Carry a pusher motor in the tail of a small foam aircraft.

Datum: the motor's axis and its mounting face; forward is away from the motor. The motor is 28 mm across and takes four M3 screws from the front, two 9.5 mm to the sides and two 8 mm above and below the axis. Its shaft end needs a free hole in the centre. Three leads, 2 mm each, pass forward 21 mm below the axis and already have plugs on.

Two plywood plates, inner faces 60 mm apart, stand beside the axis from 12 mm below to 11 above. Each has two M3 holes at axis height, 14 and 25 mm forward. Around the mounting face the foam leaves 46.6 mm of width, 25.3 below the axis and 15.3 above. Between 13 mm below the axis and 11.5 above, it leaves 64 mm of width.

Thrust is 15 N forward, torque 0.24 N m. Cooling air must get through to the motor and out below it. 3,000 a year.

The motor gets warm and must stay square to the plates, so the bracket is aluminium 5052-H32, which folds without cracking. It is laser cut from 2 mm sheet, folded into a U and anodised.

The web is 46 × 39.5 mm and fills the room in the foam. Only a band 22 mm tall runs on into the two legs, which fit between the plates, 60 mm over their outsides. They are 31 mm long and have 3.4 mm holes for the plates' screws. Inside radii are 2 mm.

At the centre line, holes leave about 15 mm of metal. With 15 N in the middle of a 56 mm span, that is 210 / (15 × 2² / 6) = 21 MPa. Torque loads each leg with 0.24 / 0.06 = 4 N.

Four 6 mm vents lie between the motor's screws, and four of 5 mm below the motor. The leads lie in a notch 10 mm wide, open to the lower edge, so no plug has to be threaded through.

CAD program (FreeCAD, mm):

```python
"""Motor bracket. The motor sits on z = 0; the legs point forward along z."""

import math

import FreeCAD as App
import Part
from FreeCAD import Vector

REAR_W = 60
MOTOR_Z = 45
BRACKET_T, BRACKET_R, BRACKET_Y, BRACKET_LEG, BRACKET_ARM = 2, 2, 276, 31, 22
BRACKET_W, BRACKET_Z, BRACKET_CORNER, BRACKET_SCREWS, BRACKET_HOLE = 46, (20, 59.5), 3, (251, 262), 3.4
VENT_D, VENT_AT, GRILLE_D, GRILLE_Z, GRILLE_X = 6, 7.5, 5, 25.5, (10, 17.5)
LEAD_NOTCH_W, LEAD_NOTCH_Z = 10, 29.5  # open to the bracket's lower edge, so that no plug is threaded
MOTOR_HOLES = [(9.5, 0), (-9.5, 0), (0, 8), (0, -8)]  # M3 on the standard 16 x 19 cross


def rounded_plate(width, height, radius, y):
    """A plate of the bracket's thickness with round corners, centred on (0, y)."""
    plate = Part.makeBox(width, height, BRACKET_T, Vector(-width / 2, y - height / 2, 0))
    corners = [e for e in plate.Edges if abs(e.CenterOfMass.z - BRACKET_T / 2) < 0.01]
    return plate.makeFillet(radius, corners)


def bracket_web():
    """The face that carries the motor, about the motor's axis."""
    web = rounded_plate(BRACKET_W, BRACKET_Z[1] - BRACKET_Z[0], BRACKET_CORNER, sum(BRACKET_Z) / 2 - MOTOR_Z)
    arm_w = REAR_W - 2 * (BRACKET_T + BRACKET_R)
    web = web.fuse(Part.makeBox(arm_w, BRACKET_ARM, BRACKET_T, Vector(-arm_w / 2, -BRACKET_ARM / 2, 0)))

    holes = [(0, 0, 4)]
    holes += [(x, y, BRACKET_HOLE / 2) for x, y in MOTOR_HOLES]
    holes += [(sx * VENT_AT, sy * VENT_AT, VENT_D / 2) for sx in (-1, 1) for sy in (-1, 1)]
    holes += [(s * x, GRILLE_Z - MOTOR_Z, GRILLE_D / 2) for x in GRILLE_X for s in (-1, 1)]
    cuts = [Part.makeCylinder(r, BRACKET_T, Vector(x, y, 0)) for x, y, r in holes]
    cuts.append(rounded_plate(LEAD_NOTCH_W, 2 * (LEAD_NOTCH_Z - BRACKET_Z[0]), 2, BRACKET_Z[0] - MOTOR_Z))
    return web.cut(cuts)


def bracket_leg():
    """The leg on the +x side, with its bend."""
    bend = BRACKET_T + BRACKET_R
    x_out = REAR_W / 2
    x_in = x_out - BRACKET_T
    x_bend = x_out - bend
    c = math.sqrt(0.5)

    def p(x, z):
        return Vector(x, -BRACKET_ARM / 2, z)

    profile = Part.Wire([
        Part.Arc(p(x_bend, 0), p(x_bend + bend * c, bend - bend * c), p(x_out, bend)).toShape(),
        Part.LineSegment(p(x_out, bend), p(x_out, BRACKET_LEG)).toShape(),
        Part.LineSegment(p(x_out, BRACKET_LEG), p(x_in, BRACKET_LEG)).toShape(),
        Part.LineSegment(p(x_in, BRACKET_LEG), p(x_in, bend)).toShape(),
        Part.Arc(p(x_in, bend), p(x_bend + BRACKET_R * c, bend - BRACKET_R * c), p(x_bend, BRACKET_T)).toShape(),
        Part.LineSegment(p(x_bend, BRACKET_T), p(x_bend, 0)).toShape(),
    ])
    return Part.Face(profile).extrude(Vector(0, BRACKET_ARM, 0))


leg = bracket_leg()
bracket = bracket_web().multiFuse([leg, leg.mirror(Vector(0, 0, 0), Vector(1, 0, 0))]).removeSplitter()

leg_corners = [
    e for e in bracket.Edges
    if e.CenterOfMass.z > BRACKET_LEG - 0.01 and abs(e.CenterOfMass.y) > BRACKET_ARM / 2 - 0.01
]
bracket = bracket.makeFillet(BRACKET_CORNER, leg_corners)

screws = [
    Part.makeCylinder(BRACKET_HOLE / 2, 2 * REAR_W, Vector(-REAR_W, 0, BRACKET_Y - y), Vector(1, 0, 0))
    for y in BRACKET_SCREWS
]
bracket = bracket.cut(screws)

result = bracket
Part.show(result)
```
